Under a drone motor, all cooling air must first pass a controller's fins and then enter the motor through four 28 mm windows centred at 31 mm radius; the motor's axis and the flat underside of its base are the datum, with x pointing away from the arm. The base has four 3.4 mm screw holes at 50.5 mm radius, at 30, 150, 210 and 330 degrees, and ribs that hang 6 mm down; the controller, 16 mm in x, 60 mm wide and 38 mm high, hangs with its top 10 mm down, its middle at x = -11 and lug holes 35 mm to either side, and its fins fill x = -3 to 21 over a 50.3 mm width. Three 4 mm motor leads, side by side at x = -28 with a pitch of 4.4 mm, must pass with their plug of 21 by 12 by 18 mm, as must a screwdriver to the shaft's end. The 0.1 kg controller sees 3 g and damp, warm air; 7,500 a year.

I make the duct a shallow tray with a chimney below it, in one PA6 moulding. The tray is 95 mm across, which covers the windows, and 10 mm deep, which clears the base's ribs.

The chimney has three walls, and the controller's finned face is the fourth. That saves a wall and leaves no path behind the fins. Clearance round the fins is only about 0.4 mm at the tightest end, so little air slips past. Walls are 1.1 mm, as the controller's weight at 3 g is just 3 N.

Four bosses take tapping screws from above through the base, and two more hold the controller's lugs. An opening in the tray lets the motor's plug through, and its leads lie in a notch beside it. Behind the controller the notch is open by 12.4 by 14.2 mm, and the leads fill only 38 of its 174 mm², which by itself would leave a way past the fins about an eighth as large as the passages between them. So I close it with a pad of self-adhesive closed-cell EPDM foam, 17 by 24 mm and 3 mm thick. It is slit from one side, 9 mm from the edge that meets the controller. Once the motor's plug is in, the pad is slipped round the leads and stuck under the notch, pressed against the controller's back, and it laps the tray by over 4 mm on the other three sides. Even if the slit stood open by a lead's 4 mm right across the notch, it would leave 4 x 14.2 - 38 = 19 mm², less than a fiftieth of the passages. The shaft's end lies over the chimney, so its screw is reached from below before the controller goes in. Chimney and tray draw the same way, so no slide is needed.

The part in OpenSCAD (millimetres):

```openscad
// Air duct. Closes the windows of the motor's base from below, so that all the air comes up through the fins; a slit foam pad, stuck on from below, closes the notch round the motor's leads. The controller hangs from it, as its chimney's fourth wall. The motor's axis is z, and the flat underside of its base lies at z = 15.

$fn = 192;
eps = 0.01;

DRAFT = 0.7;  // on moulded walls
SLOPE = tan(DRAFT);
BOSS_PILOT = 2.4;  // for 2.9 tapping screws in nylon
ESC = [16, 60, 38];
ESC_AT = [-11, 0, -33];
ESC_SCREW = 35;
SINK_PITCH = 2.5;
SINK_FINS = 21;
SINK_H = 24;
DUCT_T = 1.1;
DUCT_R = 47.5;
DUCT_SCREW_R = 50.5;
DUCT_SCREWS = [30, 150, 210, 330];
DUCT_BOSS = 6.4;
BASE_Z = 15;

ESC_FACE = ESC_AT[0] + ESC[0] / 2;
ESC_TOP = ESC_AT[2] + ESC[2];
SINK_HALF = SINK_PITCH * (SINK_FINS - 1) / 2;
PHASE_AT = -28;  // where the motor's three leads rise
PHASE_PITCH = 4.4;
back = ESC_AT[0] - ESC[0] / 2;

// A round boss, d across at its tip and drafted toward its root.
module peg(d, h) {
    cylinder(h = h, r1 = d / 2 + SLOPE * h, r2 = d / 2);
}

// The duct's tray and chimney as a solid; with an inset, the room in them.
// over carries the room past the faces that it opens.
module duct_form(inset = 0, over = 0) {
    bottom = ESC_AT[2] - over;
    near = ESC_FACE + SLOPE * ESC[2] - over;
    far = ESC_FACE + SINK_H + 0.4 + DUCT_T - inset;
    side = SINK_HALF + 0.6 + DUCT_T - inset;
    h = ESC_TOP + 2 - bottom;
    flare = 2 * SLOPE * h;

    translate([0, 0, ESC_TOP + inset])
        cylinder(h = BASE_Z - ESC_TOP - inset + over, r1 = DUCT_R - inset - 0.2, r2 = DUCT_R - inset);

    // all four sides lean outward by the draft
    translate([(near + far) / 2, 0, bottom])
        linear_extrude(height = h, scale = [1 + flare / (far - near), 1 + flare / (2 * side)])
            square([far - near, 2 * side], center = true);
}

difference() {
    union() {
        difference() {
            union() {
                duct_form();
                for (a = DUCT_SCREWS)
                    rotate([0, 0, a])
                        translate([DUCT_SCREW_R - 0.4, 0, BASE_Z])
                            mirror([0, 0, 1])
                                peg(DUCT_BOSS + 0.6, BASE_Z - ESC_TOP);
            }
            duct_form(DUCT_T, eps);
        }
        for (s = [1, -1])
            translate([ESC_AT[0], s * ESC_SCREW, ESC_TOP])
                peg(DUCT_BOSS, 7);
    }

    // the motor's plug passes here, and its leads lie in the notch, under which a foam pad of 17 x 24 x 3 is stuck
    translate([back + 1, 0, ESC_TOP - eps])
        linear_extrude(height = DUCT_T + 2 * eps) {
            translate([0, -SINK_HALF])
                square([ESC[0], 2 * SINK_HALF]);
            offset(r = 2)
                square([2 * (back - PHASE_AT + PHASE_PITCH) - 4, 3 * PHASE_PITCH + 1 - 4], center = true);
        }

    for (s = [1, -1])
        translate([ESC_AT[0], s * ESC_SCREW, ESC_TOP - eps])
            cylinder(h = BASE_Z - ESC_TOP + 2 * eps, d = BOSS_PILOT);

    for (a = DUCT_SCREWS)
        rotate([0, 0, a])
            translate([DUCT_SCREW_R, 0, ESC_TOP - eps]) {
                cylinder(h = BASE_Z - ESC_TOP + 2 * eps, d = BOSS_PILOT);
                peg(BOSS_PILOT + 0.8, BASE_Z - 7 - ESC_TOP + eps);
            }
}
```
